Design the part that holds an encoder's circuit board over its spinning glass disc and keeps dust off the disc. Datum: the flat rear face of the motor's end shield and the shaft axis; millimetres; angles from the top.

- Shield: a hole 30 wide and 2.5 deep, true to the shaft. M2.5 threads on radius 20.5 at 0, 120 and 240°.
- Board: 48 across, its front face at 6.3. It has 2.7 screw holes in line with those threads, and two 1.3 locating holes on radius 16.3 at 90 and 270°.
- Disc: 26 across, from 3 to 4, already fitted when this part goes on.
- Three screw heads, 5.5 wide and 2.5 high, stand on the shield on radius 20.6 at 45, 165 and 285°.
- About 95 °C, next to 5 V electronics.
- 50,000 a year.

The board must sit centred and at a fixed height, with a closed wall round the disc. One moulding in glass-filled PBT does all three and stands 95 °C.

A spigot 29.88 wide and 1.5 deep centres the part in the shield's hole. Its inside is 27.4 wide, so it slips over the 26 mm disc. Above it a ring 1.4 thick rises to the board at 6.3 and shuts the dust out. At its foot the ring is 17.1 in radius; the nearest screw head begins at 17.85.

Three hollow posts stand on the shield's threads, each tied to the ring by a short web. The board's screws pass through them, so they clamp board and carrier together. Two pegs, 1.2 thick at the root and tapered, enter the board's locating holes. The walls above the shield have draft, and the mould parts at the shield's face.

CAD program (CadQuery, mm):

```python
"""Encoder carrier."""

import math
import cadquery as cq

SHIELD_BORE = 30
CARRIER_R, CARRIER_WALL, CARRIER_H, CARRIER_SCREW_R, CARRIER_PEG_D = 17, 1.4, 6.3, 20.5, 1.2
CARRIER_PEG_R = CARRIER_R - CARRIER_WALL / 2


def polar(r, angle):
    return r * math.cos(math.radians(angle)), r * math.sin(math.radians(angle))


def cones(points, r1, r2, height, z=0):
    """Upright cones standing at the points."""
    cone = cq.Solid.makeCone(r1, r2, height)
    return (
        cq.Workplane("XY", origin=(0, 0, z))
        .pushPoints(points)
        .eachpoint(lambda loc: cone.moved(loc), useLocalCoordinates=True)
    )


CARRIER_SCREWS = [polar(CARRIER_SCREW_R, 120 * k) for k in range(3)]
CARRIER_PEGS = [polar(CARRIER_PEG_R, 90), polar(CARRIER_PEG_R, 270)]

inner, spigot = CARRIER_R - CARRIER_WALL, SHIELD_BORE / 2 - 0.06

# ring with its spigot, rounded where the wall meets the floor
carrier = (
    cq.Workplane("XZ")
    .polyline([(spigot - 1.25, -1.5), (spigot - 0.3, -1.5), (spigot, -1.1), (spigot, 0), (CARRIER_R + 0.1, 0), (CARRIER_R, CARRIER_H), (inner, CARRIER_H),
               (inner - 0.08, CARRIER_WALL), (spigot - 1.2, CARRIER_WALL)])
    .close()
    .revolve(360, (0, 0, 0), (0, 1, 0))
    .edges("%CIRCLE")
    .filter(lambda e: abs(e.radius() - (inner - 0.08)) < 0.01)
    .fillet(0.5)
)

# webs between the ring and the screw bosses
webs = (
    cq.Workplane("XY")
    .polarArray(CARRIER_R + 0.5, 0, 360, 3)
    .rect(2.4, 1.6)
    .extrude(CARRIER_H - 0.5, taper=1)
)

result = (
    carrier
    .union(webs)
    .union(cones(CARRIER_SCREWS, 2.95, 2.85, CARRIER_H))
    .cut(cones(CARRIER_SCREWS, 1.45, 1.38, CARRIER_H))
    .union(cones(CARRIER_PEGS, CARRIER_PEG_D / 2, CARRIER_PEG_D / 2 - 0.05, 1.4, z=CARRIER_H))
)
```
